Behind a router's carriage plate is a shelf with a servo drive on it, and it needs a dust cover. One per machine, 40 a year.

Heights are from the shelf's top, depths from the plate's back. The shelf is 360 mm wide, 382 mm deep and 20 mm thick, with square corners. A cable chain runs directly under it. Braces flush with its sides have M6 threads 60 and 210 mm back, 24 mm up. The drive is 266 mm tall, and cables cross forward over the plate at 337 mm up, so the front stays open.

The front hood, 366 mm wide inside, laps over your sides as far as 52 mm back. It is tied to them by an M6 screw on each side, 19 mm back and 296 mm up, into a blind nut with a 9 mm body. A separate flat lid closes the top.

The cover is a three-sided wrap of 1.5 mm DC01 with two bevelled rear corners, so four 45 degree bends in one sheet. Outside it is 363 mm wide: the inside then fits the 360 mm shelf, and 1.5 mm stays free on each side under the front hood.

It is 390 mm high. The lower edge hangs 16 mm below the shelf's top, which covers the joint but stays above the chain. The upper edge is 374 mm up, 37 mm over the cables' centres.

The shelf's square corners have to end before the bevels begin, so the sheet runs 402 mm deep. That leaves a slot of about 20 mm behind the shelf, open downward, where some dust can enter.

Four 7.5 mm holes take the screws into the braces. Two 9 mm holes near the front edge take the blind nuts.

The part in OpenSCAD (millimetres):

```openscad
// Rear hood.
//
// The origin is mid-width on its lower front edge: 16 under the shelf's top and 1 behind the plate's back. y runs back, z up.

$fn = 96;

GANTRY_Y = 950;
SKIN = 1.5;
PAD_T = 10;
COVER_HOLE = 7.5;
BLOCK_H = 40;
RACK_PAD = [30, PAD_T];
SIDE_T = 19;
BEAM_TUBE = [200, 320, 8, 10];
BEAM_Y = GANTRY_Y + 80;
BEAM_Z = 1325;
BEAM_FRONT = BEAM_Y - BEAM_TUBE[0] / 2;
BEAM_TOP = BEAM_Z + BEAM_TUBE[1] / 2;
HEAD_Y = BEAM_FRONT - PAD_T - BLOCK_H;
CARRIAGE = [366, 560, 20];
HOOD_PLAY = 1.5;  // on each side, where the front hood laps over this cover; the heads of the blind nuts fill it at the screws
SHELF = [CARRIAGE[0] - 2 * (SKIN + HOOD_PLAY), 382, 20];
SHELF_Z = BEAM_TOP + RACK_PAD[1] + BLOCK_H + SIDE_T - SHELF[2];  // the shelf's underside
HOOD_TIE = [HEAD_Y + 19, 1850];
RIVET_NUT_BODY = [9, -14, 0];
REAR_W = SHELF[0] + 2 * SKIN;
REAR_D = 402;
REAR_H = 390;
REAR_BEVEL = 18;
REAR_LAP = 16;
REAR_SCREWS = [[60, 24], [210, 24]];
REAR_Y = HEAD_Y + 1;
REAR_Z = SHELF_Z + SHELF[2] - REAR_LAP;

eps = 1;

// Holes along x through both sides, at [y, z] points.
module holes(points, d) {
    for (p = points)
        translate([0, p[0], p[1]])
            rotate([0, 90, 0])
                cylinder(d = d, h = REAR_W + 2 * eps, center = true);
}

// Sheet of thickness t inside the outline, open at y = 0; the inner bend radius is t.
module folded_section(t, front) {
    difference() {
        offset(r = 2 * t) offset(delta = -2 * t) children();
        offset(r = t) offset(delta = -2 * t) children();
        translate([-REAR_W / 2 - eps, -front - eps])
            square([REAR_W + 2 * eps, front + eps]);
    }
}

// The plan runs on past the open front by the given length.
module rear_plan(front) {
    w = REAR_W / 2;
    polygon([
        [w, -front], [w, REAR_D - REAR_BEVEL], [w - REAR_BEVEL, REAR_D],
        [REAR_BEVEL - w, REAR_D], [-w, REAR_D - REAR_BEVEL], [-w, -front]
    ]);
}

module hood() {
    front = 10;
    difference() {
        linear_extrude(height = REAR_H)
            folded_section(SKIN, front) rear_plan(front);
        holes([for (s = REAR_SCREWS) [s[0] - 1, s[1] + REAR_LAP]], COVER_HOLE);
        holes([[HOOD_TIE[0] - REAR_Y, HOOD_TIE[1] - REAR_Z]], RIVET_NUT_BODY[0]);
    }
}

hood();
```
